Behind the rear door of an outdoor robot are its power and control boards. This part keeps water out when the door is shut.

- Wall: 3 mm sheet with an opening 176 mm square, 5 mm corners. Its centre is the datum.
- Door: flat aluminium plate, 5 mm thick, 216 mm wide and 204 mm high, 8 mm corners, on the same centre.
- Six M5 screws at 100 mm to either side, at heights of -79, 0 and +79 mm. There are none along the top and bottom edges. They run into press-in nuts that are open through the wall; each screw has an O-ring under its head and a sealing patch on its thread.
- On each screw a steel spacer, 8 mm across and 2 mm long, stops the door.
- Spray from any side, -20 to +45 °C; opened again and again for service.
- 100 a year.

There are no screws along the top and bottom, so the door has to hold the seal there over 200 mm by its own stiffness. That rules out solid rubber; I choose closed-cell foam, which needs little force.

With the door stopped at 2 mm, 3 mm foam is squeezed by a third, however hard the screws are driven. It isn't crushed, so it springs back after the door has been opened.

The frame fills the land between opening and door edge: 20 mm wide at the sides and 14 mm at top and bottom. The six holes are 8.5 mm, a loose fit on the spacers, so the foam doesn't ride up on them. Nearly 8 mm of unbroken foam lies between each hole and the opening. It can't stop water that creeps along a screw, because the nut's thread leads straight through the wall: there the O-ring and the patch on the thread have to seal, so plain screws won't do. It is laser-cut from sheet in one piece, with no joint to leak.

CAD program (FreeCAD, mm):

```python
"""Door gasket, drawn where it sits on the robot: the centre of the opening, on the wall's outer face, is at (0, 295, 203). y points out of the wall and z up."""

import FreeCAD as App
import Part
from FreeCAD import Vector

TUB_Y = 295
COVER_T = 5
FOAM_T = 3
FOAM_GAP = 2
SPACER_D = 8
DOOR_OPENING, DOOR_PLAN, DOOR_Z, DOOR_SCREW_X, DOOR_SCREW_ZS = (176, 176, 5), (216, 204, 8), 203, 100, (124, 203, 282)
Y = Vector(0, 1, 0)


def rounded_plate(width, height, radius):
    """A plate on the wall's outer face, centred on the door, with round corners."""
    plate = Part.makeBox(width, FOAM_T, height, Vector(-width / 2, TUB_Y, DOOR_Z - height / 2))
    corners = [e for e in plate.Edges if e.BoundBox.YLength > FOAM_T / 2]
    return plate.makeFillet(radius, corners)


plan = rounded_plate(*DOOR_PLAN)
opening = rounded_plate(*DOOR_OPENING)
holes = [
    Part.makeCylinder((SPACER_D + 0.5) / 2, COVER_T + FOAM_GAP, Vector(x, TUB_Y, z), Y)
    for z in DOOR_SCREW_ZS
    for x in (DOOR_SCREW_X, -DOOR_SCREW_X)
]

gasket = plan.cut(opening)
for hole in holes:
    gasket = gasket.cut(hole)

result = gasket
Part.show(result)
```
